Between an outdoor cabinet's bottom panel and its removable cable plate, a seal has to keep out water jets (IP66) from -40 to +50 °C, and to survive the plate being taken off for service. All sizes are centred on the plate: it measures 228 x 129 mm with 11 mm corner radii, the opening it covers is 190 x 92 mm with 10 mm radii, and four screws on 207 x 110 mm tighten on round spacers, 11 mm in diameter, that hold the two faces 3.2 mm apart. Yearly need: 2,000.

The gap is fixed at 3.2 mm by the spacers, so the free thickness sets the squeeze. Soft closed-cell EPDM foam 5 mm thick is squeezed 36%, which leaves some reserve where the plate bows between its screws. It is self-adhesive, so it stays on the plate during service, and a steel-rule die cuts the whole frame in one stroke without a joint.

The outline is 1 mm inside the plate's edge all round, which gives 226 x 127 mm. The window is 206 x 107 mm, so the sides are 10 mm wide, twice the thickness, and don't roll over.

The screws stand almost at the window's corners. With sharp corners the 11 mm spacer holes would break into the window and open a leak past the screws. A 28 mm corner radius leaves 7.5 mm of foam between each hole and the inside, and still clears the panel's opening.

The model, in FreeCAD:

```python
"""Plate gasket."""

import FreeCAD as App
import Part
from FreeCAD import Vector

PLATE, PLATE_CORNER = (228, 129), 11
PLATE_PITCH = (207, 110)
PLATE_FOAM, FOAM_INSET, FOAM_WINDOW, FOAM_CORNER = 5, 1, (206, 107), 28
SPACER_D = 11


def rounded_block(length, width, radius):
    block = Part.makeBox(length, width, PLATE_FOAM, Vector(-length / 2, -width / 2, 0))
    uprights = [e for e in block.Edges if e.BoundBox.ZLength > PLATE_FOAM / 2]
    return block.makeFillet(radius, uprights)


window = rounded_block(*FOAM_WINDOW, FOAM_CORNER)

holes = [
    Part.makeCylinder(SPACER_D / 2, PLATE_FOAM, Vector(x, y, 0))
    for x in (-PLATE_PITCH[0] / 2, PLATE_PITCH[0] / 2)
    for y in (-PLATE_PITCH[1] / 2, PLATE_PITCH[1] / 2)
]

gasket = rounded_block(
    PLATE[0] - 2 * FOAM_INSET,
    PLATE[1] - 2 * FOAM_INSET,
    PLATE_CORNER - FOAM_INSET,
).cut([window] + holes)

result = gasket
Part.show(result)
```
